- Closes the top of an upright steel post on an exercise bench, where hands and legs pass close by.
- The post is square tube, 42 mm outside with a 1.5 mm wall. Corners are 4 mm outside and 2.5 mm inside, and the end is sawn square and powder coated.
- Datum: the sawn end. An 8 mm stud crosses the bore, centred 50 mm down.
- It must cover the cut edge, go in by hand or with a mallet, and stay in when knocked or picked at.
- It carries no working load.
- Indoors, with sweat and household cleaners.
- 30,000 needed a year.

Nothing loads this part, so the questions are grip and feel. A soft TPE moulding can be squeezed into the tube and take up the scatter of its bore and coat.

The head matches the post's 42 mm outline and is 2 mm thick, with its outer edge rounded to 1 mm. It hides the saw cut without leaving a ledge to catch a sleeve.

The stem is 14 mm deep, far short of the stud. Its body is 38.7 mm across in a 39 mm bore, so it enters freely. Four ribs on each side reach 39.8 mm across and do the holding. They are at full height next to the head and taper away toward the tip, so the squeeze builds up as the cap goes home.

The stem is hollow, with walls of 1.6 to 1.9 mm. This keeps the section close to the head's thickness, against sink marks, and lets the sides give. Stem and hollow have half a degree of draft along the pull.

The model, in FreeCAD:

```python
"""Post cap, drawn upside down: the post's sawn end seats on z = 0, with the head below it and the stem going up into the tube."""

import math

import FreeCAD as App
import Part
from FreeCAD import Vector

WALL = 1.5
CORNER = 4
DRAFT = 1  # degrees: the stem and its hollow take half of it, the ribs four times as much
SOFT_GRIP = 0.8
POST = 42
LID_H = 2
PLUG_DEEP = 14
PLUG_WALL = 1.6
RIB_H = 0.3
RIB_W = 2
RIB_LAND = 3


def drafted_square(width, radius, deep):
    """Rounded square that goes up from z = 0 and narrows by half the draft, its corners too."""
    inset = deep * math.tan(math.radians(DRAFT / 2))
    half = width / 2
    centre = half - radius
    outline = Part.makePolygon([
        Vector(-half, -centre, 0),
        Vector(half, -centre, 0),
        Vector(half - inset, -centre, deep),
        Vector(-half + inset, -centre, deep),
        Vector(-half, -centre, 0),
    ])
    slab = Part.Face(outline).extrude(Vector(0, 2 * centre, 0))
    quarter = Part.makeCone(
        radius, radius - inset, deep, Vector(centre, centre, 0), Vector(0, 0, 1), 90
    )
    parts = [slab.rotated(Vector(0, 0, 0), Vector(0, 0, 1), 90)]
    for i in range(4):
        parts.append(quarter.rotated(Vector(0, 0, 0), Vector(0, 0, 1), 90 * i))
    return slab.multiFuse(parts).removeSplitter()


def ribbed_stem(side, deep, grip, ribs=4):
    """Goes up from z = 0 into a square tube, and is held there by its ribs."""
    inside = side - 2 * WALL
    taper = 4 * DRAFT if grip == SOFT_GRIP else 0.6 * DRAFT
    rib_taper_h = deep - 2 * RIB_LAND
    rib_top = RIB_W / 2 - rib_taper_h * math.tan(math.radians(taper))
    rib = Part.makeCylinder(RIB_W / 2, RIB_LAND).fuse(
        Part.makeCone(RIB_W / 2, rib_top, rib_taper_h, Vector(0, 0, RIB_LAND))
    )
    pitch = 0.6 * side / (ribs - 1)
    row = [
        rib.translated(Vector((inside + grip - RIB_W) / 2, (i - (ribs - 1) / 2) * pitch, 0))
        for i in range(ribs)
    ]
    stem = drafted_square(inside - RIB_H, CORNER - WALL, deep)
    return stem.multiFuse([
        r.rotated(Vector(0, 0, 0), Vector(0, 0, 1), 90 * i) for i in range(4) for r in row
    ])


side = POST
head = POST
height = LID_H
corner = CORNER
deep = PLUG_DEEP
grip = SOFT_GRIP
ribs = 4

hollow = side - 2 * (WALL + RIB_H + PLUG_WALL)
lid = Part.makeBox(head, head, height, Vector(-head / 2, -head / 2, -height))
lid = lid.makeFillet(corner, [e for e in lid.Edges if e.BoundBox.ZLength > height / 2])
lid = lid.makeFillet(height / 2, [e for e in lid.Edges if e.BoundBox.ZMax < -height / 2])

# drawn at the mouth, facing down, so that it narrows towards the lid
bore = drafted_square(hollow, PLUG_WALL, deep)
bore.Placement = App.Placement(Vector(0, 0, deep), App.Rotation(Vector(1, 0, 0), 180))

plug = lid.fuse(ribbed_stem(side, deep, grip, ribs)).cut(bore).removeSplitter()
floor = App.BoundBox(-hollow / 2, -hollow / 2, -0.1, hollow / 2, hollow / 2, 0.1)
plug = plug.makeFillet(PLUG_WALL / 2, [e for e in plug.Edges if floor.isInside(e.BoundBox)])

result = plug
Part.show(result)
```
